This part joins a simulator's cockpit frame to the three cylinders and the gimbal below it. From the base's middle (x forward, y left), it is welded on two 50 mm tubes at y ±94, x −235 to 250. From below come forks with 50 × 60 mm bases at (240, ±175) and (−210, 0), each with an 8 mm dowel and M8 screws at y ±21, and gimbal blocks at (15, ±43), each with a dowel and M8 screws at x ±24. Four 30 mm seat supports stand on top at x −140 and 180, y ±120, and an M4 earth screw at (−30, 128). Each cylinder gives 2.7 kN, with short peaks of 8.1; covers leave room from x −266 to 259 and y ±282. Sixty a year.

All joints meet one plane, so a single 10 mm plate in S355, laser cut, sets their positions. The frame is lowered onto five dowels, so their holes are 8.1, with a chamfer underneath to lead them in. The M8 screws drop in from above through 9 mm holes.

The body is 300 wide. Wings at the front widen it to 420 and reach the outer forks, 56 mm beyond the tubes. There 2.7 kN makes 151 N·m; over a strip of about 97 mm that is 94 MPa. At the 8.1 kN peak the same sum gives 280 MPa, 45 above the yield of S235, which would leave the wings bent. That is why the plate is S355: its yield of 355 MPa leaves a factor of 1.27, and at 10 mm it still welds to the tubes without preheating. The real plate spreads the load further back, but I count the wings as the weak spot, to be load tested.

Two windows of 110 × 100 take out 1.7 kg.

The model, in FreeCAD:

```python
"""Platform plate, in S355 for the peak loads on its wings."""

import FreeCAD as App
import Part
from FreeCAD import Vector

PLATE = 10
CLEAR = {3: 3.4, 4: 4.5, 5: 5.5, 6: 6.6, 8: 9, 10: 11, 12: 13.5}
LEAD_IN = 0.5
EARTH_D = 4
FRONT_X, REAR_X, PAIR_Y = 240, -210, 175  # cylinders
POST_X = (FRONT_X + REAR_X) / 2
CYLINDERS = {"left": (FRONT_X, PAIR_Y, 180), "right": (FRONT_X, -PAIR_Y, 180), "rear": (REAR_X, 0, 0)}  # x, y, way the motor lies
PLATFORM_X, PLATFORM_W, WING_X, WING_W = (-245, 256), 300, 190, 420
PLATFORM_EARTH = (-30, 128)
BUSH_FLANGE = 2
FORK_SCREW_Y = 21
DOWEL_HOLE = 8.1
WIDE_EYE = 64
WIDE_FLOAT = 0.1
LONG_BUSH_L = 20
WIDE_GAP = WIDE_EYE + 2 * BUSH_FLANGE + WIDE_FLOAT
GIMBAL_BLOCK_T = LONG_BUSH_L - BUSH_FLANGE
GIMBAL_SCREW_X = 24
GIMBAL_BLOCK_Y = (WIDE_GAP + GIMBAL_BLOCK_T) / 2
Z = Vector(0, 0, 1)


def lead_ins(d, starts, way):
    """Chamfers at the mouths of bores."""
    return [Part.makeCone(d / 2 + LEAD_IN, d / 2, LEAD_IN, start, way) for start in starts]


def level(points, z=0):
    return [Vector(x, y, z) for x, y in points]


def mirrored(half):
    """An outline that is symmetric about its second axis."""
    return half + [(-u, v) for u, v in reversed(half)]


def round_corners(block, radius):
    """Fillets on the upright edges of a block."""
    return block.makeFillet(radius, [e for e in block.Edges if e.BoundBox.ZLength > PLATE / 2])


FORK_SCREWS = [(x, y + s * FORK_SCREW_Y) for x, y, _ in CYLINDERS.values() for s in (-1, 1)]
GIMBAL_SCREWS = [(POST_X + a * GIMBAL_SCREW_X, b * GIMBAL_BLOCK_Y) for a in (-1, 1) for b in (-1, 1)]
PLATFORM_DOWELS = [(x, y) for x, y, _ in CYLINDERS.values()] + [(POST_X, s * GIMBAL_BLOCK_Y) for s in (-1, 1)]

(rear, front), half, wing = PLATFORM_X, PLATFORM_W / 2, WING_W / 2
plan = level([(x, y) for y, x in mirrored([(half - 30, rear), (half, rear + 80), (half, WING_X - 60), (wing, WING_X + 10),
                                           (wing, front)])])
plate = Part.Face(Part.makePolygon(plan + plan[:1])).extrude(Z * PLATE)
plate = round_corners(plate, 8)

cuts = []
for x, y in ((-100, 0), (135, 0)):
    window = Part.makeBox(110, 100, PLATE, Vector(x - 110 / 2, y - 100 / 2, 0))
    cuts.append(round_corners(window, 20))
for d, places in ((CLEAR[8], FORK_SCREWS + GIMBAL_SCREWS), (DOWEL_HOLE, PLATFORM_DOWELS), (EARTH_D, [PLATFORM_EARTH])):
    cuts += [Part.makeCylinder(d / 2, PLATE, place, Z) for place in level(places)]
plate = plate.cut(cuts)
plate = plate.cut(lead_ins(DOWEL_HOLE, level(PLATFORM_DOWELS), Z))

result = plate
Part.show(result)
```
